- Job: the axle on which one link of a lifting manipulator's arm swings in its fork. The link rocks through 71°.
- Datum: middle plane of the fork.
- Bearings: two, bore 25 mm, 23 mm wide, centred at 82.5 mm either side, up to 19 kN each.
- Supports: in the worse of two positions, only a 10 mm plate on each side, from 115 to 125 mm out, with a reamed 25 mm hole.
- An 8 mm cover lies on the outer face of each plate, with a countersunk 8.8 mm hole on the axis. The covers must be held on and must keep the axle in place.
- It must slide in and out sideways on site.
- Dusty room, no regular greasing. 200 a year.

Bending settles the material. Each bearing's 19 kN acts 37.5 mm inside its support, which makes 713 Nm. On a solid 25 mm section that is 464 MPa. S355 would yield, while heat-treated 42CrMo4 holds about 750 MPa at this size.

The pin is a plain bar, turned and then ground to 0.02 mm under 25 mm, so that it slides through bearings and plates. It has no shoulder, so it can leave from either side. At 250 mm it ends flush with the outer faces of the plates, and the covers close it in.

An M8 thread in each end takes the cover's countersunk screw. The thread is 24 mm deep, and its drill stops 97 mm from the middle. The bearing ends at 94 mm, so the most heavily bent part stays solid. Chamfers of 1.5 mm lead the pin in.

CAD program (CadQuery, mm):

```python
"""Fork pin."""

import cadquery as cq

SLIP = -0.02
FORK_W = 230
LEVEL_T = 10
PIN_D = 25
CHAMFER = 1.5
SCREW = 8
PITCH = 1.25
THREAD_DEPTH = 24

length = FORK_W + 2 * LEVEL_T
piece = cq.Workplane("XY").cylinder(length, (PIN_D + SLIP) / 2).faces("|Z").edges().chamfer(CHAMFER)

for end in ("<Z", ">Z"):
    # A blind thread, with the tap drill's hole beyond it.
    piece = piece.faces(end).workplane().cskHole(SCREW, SCREW + 3, 90, depth=THREAD_DEPTH)
    piece = piece.faces(end).workplane().hole(round(SCREW - PITCH, 1), THREAD_DEPTH + 3 * PITCH)

result = piece
```
